The wrist cuff of an exercise glove is made of two 2 mm neoprene halves that meet on the palm side. On thick wrists they part, and bare skin would be caught between their edges and the closing strap. Design the piece that covers the skin there.

Datum: middle of the wrist, x along the forearm toward the hand, y toward the thumb, z out of the back of the forearm. The hand is bent back from it by 23°. The wrist is an oval from about y = -31 to 24, with its palm side at z = -23 at the rear and -18 at the front. The halves meet at y = 4. The outer one lies on the little finger's side, and the inner one can move away by up to 38 mm. The cuff runs from x = -70 to 9 on the thumb's side.

The piece is worn against skin for whole sessions and carries no load. 400 a year.

Skin contact and no load call for something thin and soft, so this is a single layer of knit, 0.5 mm thick. It is cut flat and laid round the wrist, and it sinks into the pile of the cuff's inner face without a hard step.

It starts at y = -6. That gives 10 mm under the outer half, where it is sewn on. From the joint it runs on under the inner half, round the thumb's side of the wrist, and ends at z = 12, just short of the back. That is about 46 mm past the joint: with the halves 38 mm apart, about 8 mm stay under the inner one. An end at half height would reach only about 30 mm, and leave a strip of skin 8 mm wide bare under the strap.

Lengthwise it spans x = -66 to 4. Both ends stay 4 to 5 mm inside the cuff, so no loose edge shows or rolls up when the hand is pushed in.

The part in CadQuery (millimetres):

```python
"""Underlap."""

import math
import cadquery as cq

ARM_IN_HAND = 23
HAND_BACK = 13.5
GLOVE_ROWS = [  # the inside of cuff, lining and gusset
    (-90, -35, 23, 12, 64, 2.2), (-58, -31, 23, 0, 47, 2.2), (-30, -28, 24, -9, 32, 2.3), (-10, -28, 26, -16, 20.5, (2.8, 2.4)),
    (8, -31, 29, -21, HAND_BACK, (4, 2.5)), (30, -37, 33, -21, HAND_BACK, (5, 2.6)), (55, -41, 37, -15, HAND_BACK, (6, 3)), (88, -41, 38, -9, HAND_BACK, (6, 3))]
CLOTH_T = 0.5
FAR = 120  # beyond any panel
# Its free end stays below the back of the wrist, which dips to about z = 14.
UNDERLAP_BOX, UNDERLAP_SINK = ((-66, -6, -FAR), (4, FAR, 12)), 0.2  # lies on the skin where the cuff's halves stand apart, and sinks into their pile


def section(x, y0, y1, z0, z1, n, mid):
    """The outline across X at x: y0 to y1 wide at height mid, z0 to z1 high. n, (above, below): 2 an ellipse, 3 full, 6 nearly square."""
    y, half, edges = (y0 + y1) / 2, (y1 - y0) / 2, []
    for high, power in zip((z1 - mid, z0 - mid), n):
        turns = [k * math.pi / 400 for k in range(401)]
        rise = [abs(math.sin(t)) ** (2 / power) if 0 < k < 400 else 0 for k, t in enumerate(turns)]
        fine = [cq.Vector(x, y + half * math.copysign(abs(math.cos(t)) ** (2 / power), math.cos(t)), mid + high * r) for t, r in zip(turns, rise)]
        run = [0]
        for a, b in zip(fine, fine[1:]):
            run.append(run[-1] + (b - a).Length)
        points = [fine[0]]
        for k in range(1, 12):
            s = run[-1] * k / 12
            i = sum(r <= s for r in run) - 1
            points.append(fine[i] + (fine[i + 1] - fine[i]) * ((s - run[i]) / (run[i + 1] - run[i])))
        points.append(fine[-1])
        ways = [cq.Vector(0, 0, math.copysign(run[-1] / 12, way * high)) for way in (1, -1)]
        edges.append(cq.Edge.makeSpline(points, tangents=ways, parameters=list(range(13)), scale=False))
    return cq.Wire.assembleEdges(edges)


def even(rows, count):
    """Rows at even steps, on curves that pass through the given ones and never overshoot them: a loft through uneven sections bulges."""
    flat = [(*r[:5], *(r[5] if isinstance(r[5], tuple) else (r[5], r[5])), r[6]) for r in rows]
    steps = [math.hypot(b[0] - a[0], max(abs(v - u) for u, v in zip(a[1:5], b[1:5]))) for a, b in zip(flat, flat[1:])]
    rates = [[(v - u) / h for u, v in zip(a, b)] for a, b, h in zip(flat, flat[1:], steps)]
    slopes = [rates[0], *([2 * p * q / (p + q) if p * q > 0 else 0 for p, q in zip(a, b)] for a, b in zip(rates, rates[1:])), rates[-1]]
    out = []
    for i in range(count):
        s, k = i * sum(steps) / (count - 1), 0
        while k < len(steps) - 1 and s > steps[k]:
            s, k = s - steps[k], k + 1
        t, h = s / steps[k], steps[k]
        r = [(1 + 2 * t) * (1 - t) ** 2 * a + t * (1 - t) ** 2 * h * p + t * t * (3 - 2 * t) * b + t * t * (t - 1) * h * q for a, b, p, q in zip(flat[k], flat[k + 1], slopes[k], slopes[k + 1])]
        out.append((*r[:5], (r[5], r[6]), r[7]))
    return out


def laid(rows, wall):
    """The rows moved in by wall, square to the surface, each with its mid height."""
    out = []
    for k, r in enumerate(rows):
        a, b = rows[max(k - 1, 0)], rows[min(k + 1, len(rows) - 1)]
        sides = [r[i] + wall * math.hypot(1, (b[i] - a[i]) / (b[0] - a[0])) * (1 if i % 2 else -1) for i in range(1, 5)]
        out.append((r[0], *sides, r[5], (r[3] + r[4]) / 2))
    return out


def hand_last(out=0.0):
    """The last on which cuff, lining and gusset are shaped, grown by out; in the forearm's frame."""
    last = cq.Solid.makeLoft([section(*r) for r in even(laid(GLOVE_ROWS, -out), 20)])
    return cq.Workplane(obj=last).rotate((0, 0, 0), (0, 1, 0), -ARM_IN_HAND)


low, high = UNDERLAP_BOX
inner = UNDERLAP_SINK - CLOTH_T
outer = UNDERLAP_SINK

box = cq.Workplane("XY").box(*(b - a for a, b in zip(low, high)), centered=False).translate(low)

result = hand_last(outer).intersect(box).cut(hand_last(inner))
```
